This shaft carries the toothed-belt pulley of the robot module that has no motor. A coupling turns it from the other side of the machine.

Positions along the axis, from the outer face of the outer bearing:
- two 12 × 28 × 8 mm ball bearings at 0–8 and 46–54 mm;
- a pulley with a 14 mm bore, 23 mm wide, centred at 27 mm, with one M4 set screw at its middle;
- a clamp hub with a 10 mm bore at 67–77 mm, where the shaft must end;
- the housing's outer face at −2 mm, which the shaft may not pass.

The pulley and outer bearing are already in the housing when the shaft is pushed in from the coupling side. The inner bearing follows over the shaft.

Torque reaches 5 N m in both directions, the belt pulls with 400 N, and speed is 300 rpm. Quantity: 200 a year.

The order of assembly gives the steps: 12 mm for the outer bearing, 14 for the pulley, 12 for the inner bearing and 10 for the hub. The leading journal passes the pulley's bore, and the last bearing passes the stub.

I turn it from C45, 78 mm long, and grind the seats in line. The 14 mm middle is 38 mm long, and its shoulders set both bearings. The journals are 12.01 mm for a light press. The pulley and hub seats are 0.02 mm under size, so those parts slide on.

A flat 14 mm long and 1 mm deep lies under the set screw. The screw has to hold 5 N m / 6 mm = 830 N there, and does not raise a burr on the round seat.

The belt acts midway between the bearings: 400 N × 46 mm / 4 = 4.6 N m, about 20 MPa at the flat. Torsion in the 10 mm stub is about 26 MPa. Both are low for this steel.

The part in CadQuery (millimetres):

```python
"""Driven shaft. z runs along the axis toward the coupling; the outer face of the outer bearing is at z = -7."""

import cadquery as cq


def pair(half, middle=0):
    return (middle - half, middle + half)


B6001_WIDTH = 8
BELT_X = 20
POCKET_X = (1, 39)
X_BEARINGS = (POCKET_X[0] - B6001_WIDTH, POCKET_X[1])
SHAFT_D = 14
JOURNAL_D = 12.01
STUB_D = 9.98
SHAFT_FLAT = 6
SHAFT_FLAT_X = pair(7, BELT_X)
JOURNAL_ENDS = (X_BEARINGS[0] - 1, X_BEARINGS[1] + B6001_WIDTH + 1)
STUB_END = 70
SHAFT_MIDDLE = [(JOURNAL_D / 2, POCKET_X[0]), (SHAFT_D / 2 - 0.2, POCKET_X[0]), (SHAFT_D / 2 - 0.01, POCKET_X[0] + 0.5),
                (SHAFT_D / 2 - 0.01, POCKET_X[1] - 0.5), (SHAFT_D / 2 - 0.2, POCKET_X[1]), (JOURNAL_D / 2, POCKET_X[1]),
                (JOURNAL_D / 2, JOURNAL_ENDS[1]), (STUB_D / 2, JOURNAL_ENDS[1] + 2), (STUB_D / 2, STUB_END - 0.5), (STUB_D / 2 - 0.5, STUB_END)]
DRIVEN_SHAFT_PROFILE = [(JOURNAL_D / 2 - 0.5, JOURNAL_ENDS[0]), (JOURNAL_D / 2, JOURNAL_ENDS[0] + 0.5), *SHAFT_MIDDLE]


def turned(profile):
    """A solid about z through the (radius, z) points of profile."""
    return (
        cq.Workplane("XZ")
        .polyline([(0, profile[0][1]), *profile, (0, profile[-1][1])])
        .close()
        .revolve(360, (0, 0), (0, 1))
    )


flat = (
    cq.Workplane("XY", origin=(SHAFT_FLAT, 0, SHAFT_FLAT_X[0]))
    .box(SHAFT_D - SHAFT_FLAT, 2 * SHAFT_D, SHAFT_FLAT_X[1] - SHAFT_FLAT_X[0], centered=(False, True, False))
)

result = turned(DRIVEN_SHAFT_PROFILE).cut(flat)
```
